- Closes the middle of a dishwasher rack's front wall and ties it to the side walls.
- Zero is mid-width, the plane of the front posts' front faces, and this rail's height at those posts.
- Posts behind the plane: 3.5 mm wire at x = -191, -85, -13, 111 and 187.
- Handle legs behind the plane: 4 mm wire at x = ±72.5. A tug on the handle pulls each one rearward here with 35 to 40 N.
- Corner posts: 3.5 mm, axis at x = ±246.3, 50.3 mm back.
- First side posts: 4 mm, outer face at x = ±257, axis 88.3 mm back.
- A 3 mm side rail runs rearward from 68 mm back, axis at x = ±258.2 and 1 mm up.
- Water at 75 °C, alkaline.
- One per rack, 200,000 a year.

The handle decides the wire. A leg at x = 72.5 pulls between posts at -13 and 111: 40 × 85.5 × 38.5 / 124 = 1,060 N mm. In 4 mm S355 wire that is 169 MPa, about half of yield.

The rail runs straight across the front, slants back past the corner posts and turns along the side to the first side post, where it ends 5 mm past the weld. If it kept its height, it would run into the side rail that starts there. So it falls by 8.5 mm along the slant, which leaves 6 mm between the two wires, enough for the coat and for water to drain.

Four bends of 6 mm radius come off the wire bender in one go. The rail is resistance welded at every post and leg and coated with the basket; its cut ends are chamfered by 0.6 mm.

The model, in OpenSCAD:

```openscad
// Third front rail, drawn in the rack's coordinates: the brief's zero is at x = 0, y = -240.28, z = 128.5, and +Y runs rearward.

$fn = 96;

THICK = 4;
BEND = 1.5;  // centre-line radius, in wire diameters
END_CHAMFER = 0.6;  // lets the coat cover a cut end
SINK = 0.28;  // crossed wires sink about 0.5 into each other as they are welded; less is drawn
WALL_X = 257;
FRONT_Y = -242;
FRONT_X = 221;
SLANT_Y = -175;
RETURN_Y = -147;
FRONT_Z = 128.5;  // height at the front
SIDE_Z = 120;  // height at the side
RAIL_X = WALL_X + THICK / 2 - SINK;

function unit(v) = v / norm(v);

// A path from its right half.
function both_sides(half) = concat(
    half,
    [for (i = [len(half) - 1 : -1 : 0]) [-half[i].x, half[i].y, half[i].z]]
);

// Stations [point, direction, wire radius] round the corner b, between a and c.
function bend(a, b, c, r) =
    let (
        d1 = unit(b - a),
        d2 = unit(c - b),
        turn = acos(d1 * d2),
        inward = unit(d2 - d1),
        along = unit(d1 + d2),
        middle = b + inward * r / cos(turn / 2),
        steps = ceil($fn * turn / 360)
    )
    [for (i = [0 : steps])
        let (t = turn * (i / steps - 0.5))
        [
            middle + r * (along * sin(t) - inward * cos(t)),
            along * cos(t) + inward * sin(t),
            THICK / 2
        ]
    ];

// Points of the wire's round section at a station.
function ring(station) =
    let (
        u = unit(cross([0, 0, 1], station[1])),
        v = cross(station[1], u)
    )
    [for (i = [0 : $fn - 1])
        let (t = 360 * i / $fn)
        station[0] + station[2] * (u * cos(t) + v * sin(t))
    ];

// Skin over the rings of all stations, closed at both ends.
module wire(stations) {
    n = $fn;
    last = len(stations) - 1;
    polyhedron(
        points = [for (s = stations) each ring(s)],
        faces = [
            [for (j = [0 : n - 1]) j],
            for (i = [0 : last - 1], j = [0 : n - 1])
                let (a = i * n + j, b = i * n + (j + 1) % n)
                each [[a, a + n, b + n], [a, b + n, b]],
            [for (j = [n - 1 : -1 : 0]) last * n + j]
        ],
        convexity = 4
    );
}

path = both_sides([
    [RAIL_X, RETURN_Y, SIDE_Z],
    [RAIL_X, SLANT_Y, SIDE_Z],
    [FRONT_X, FRONT_Y, FRONT_Z]
]);
end = len(path) - 1;
first_dir = unit(path[1] - path[0]);
last_dir = unit(path[end] - path[end - 1]);

centre = [
    [path[0], first_dir, THICK / 2 - END_CHAMFER],
    [path[0] + END_CHAMFER * first_dir, first_dir, THICK / 2],
    for (i = [1 : end - 1])
        each bend(path[i - 1], path[i], path[i + 1], BEND * THICK),
    [path[end] - END_CHAMFER * last_dir, last_dir, THICK / 2],
    [path[end], last_dir, THICK / 2 - END_CHAMFER]
];

wire(centre);
```
